The gear housing of an indexing drive has a window in its machined rear face, 190 mm wide and 90 high. It needs a cover that keeps ISO 220 oil in; the oil stands 22 mm above the window's lower edge, without pressure. From the window's centre, M6 threads lie at x = ±36 and ±108, y = ±56, and at x = ±108, y = 0. A rubber gasket, 1.5 mm thick, goes between and is squeezed to 1.2. For service, the cover comes away to the rear through an opening of 250 x 140 mm. We build ten drives a year.

A flat plate does this job; what matters is even pressure on the gasket between screws up to 72 mm apart. The cover is therefore 8 mm thick, where thin sheet would bow and weep between them.

It measures 238 x 134 mm, with corners of 10 mm. That overlaps the window by 24 mm at the ends and 22 mm above and below, leaves about 11 mm from the screws' middles to the edge, and passes the service opening with 6 and 3 mm to spare a side. Ten 6.6 mm holes match the threads.

S235 is laser-cut, the holes are drilled, and paint keeps off rust. The plate's faces need no machining, as the gasket takes up their slight unevenness.

The model, in build123d:

```python
"""Access cover."""

from build123d import *

CLEAR = {3: 3.4, 4: 4.5, 5: 5.5, 6: 6.6, 8: 9, 10: 11, 12: 13.5}


def grid(xs, ys):
    return [(x, y) for y in ys for x in xs]


def pair(half):
    return (-half, half)


HATCH = (238, 134)
HATCH_T = 8
HATCH_SCREWS = grid((-108, -36, 36, 108), pair(56)) + grid(pair(108), [0])

with BuildPart() as part:
    with BuildSketch():
        RectangleRounded(*HATCH, 10)
        with Locations(*HATCH_SCREWS):
            Circle(CLEAR[6] / 2, mode=Mode.SUBTRACT)
    extrude(amount=HATCH_T)

result = part.part
```
